Between the top deck of a picking robot and the plastic cap over its uppermost motor, a seal must keep dust and wiping water out of the body; 200 are needed a year. About the motor's axis, the cap's flange is 168 mm across and is held by three M4 screws 78 mm out, which leave it 1.4 mm above the deck, while a metal flange 128 mm across and 6 mm high stands on the deck inside. Three sunk holes in the deck, 18 mm across and 74 mm out, midway between the screws, lead into the body and must be covered too.

The plastic flange has only three screws, so the seal must close under little force. Soft foam does that, and a flat ring can be die cut from sheet with a cheap knife tool. The foam must be closed-cell, as open cells would let the wiping water soak through.

The sheet is 2 mm thick. In the 1.4 mm gap it is squeezed by 0.6 mm, or 30%, which leaves some spring to follow a flange that bows between its screws.

The outside is 168 mm, flush with the cap. The 130 mm bore leaves 1 mm all round the 128 mm metal flange, so the foam drops over it easily. The ring is then 19 mm wide and just spans the sunk holes, which reach from 65 to 83 mm out; only 1 mm of foam is left outside them, so the ring must lie true. The metal flange alone would let it shift by that same 1 mm; three 4.5 mm holes pass the M4 screws and keep it in place within 0.25 mm.

CAD program (build123d, mm):

```python
"""Cap gasket."""

import math
from build123d import *

CAP_FLANGE_D, CAP_SCREW_R = 168, 78
CAP_GASKET_T = 2
CAP_GASKET_BORE = 130
CLEAR = {3: 3.4, 4: 4.5, 5: 5.5, 6: 6.6, 8: 9, 10: 11}


def polar(radius, angle):
    return radius * math.cos(math.radians(angle)), radius * math.sin(math.radians(angle))


def circle_of(radius, count, start=0):
    return [polar(radius, start + 360 * k / count) for k in range(count)]


def near(vertices, *points):
    return [min(vertices, key=lambda v: math.hypot(v.X - x, v.Y - y)) for x, y in points]


def rounded(corners):
    """A face through corners (x, y) or (x, y, radius)."""
    with BuildSketch(mode=Mode.PRIVATE) as outline:
        with BuildLine():
            Polyline(*[c[:2] for c in corners], close=True)
        make_face()
        for corner in corners:
            if len(corner) > 2:
                fillet(near(outline.vertices(), corner[:2]), corner[2])
    return outline.sketch


def revolved(corners):
    """A body of revolution about z from its half section (radius, z[, corner radius])."""
    with BuildPart(mode=Mode.PRIVATE) as body:
        with BuildSketch(Plane.XZ):
            add(rounded(corners))
        revolve(axis=Axis.Z)
    return body.part


def ring(bore, outside, z0, z1):
    return revolved([(bore / 2, z0), (outside / 2, z0), (outside / 2, z1), (bore / 2, z1)])


CAP_HOLES = circle_of(CAP_SCREW_R, 3)

with BuildPart() as gasket:
    add(ring(CAP_GASKET_BORE, CAP_FLANGE_D, 0, CAP_GASKET_T))
    with Locations(*CAP_HOLES):
        Hole(CLEAR[4] / 2)

result = gasket.part
```
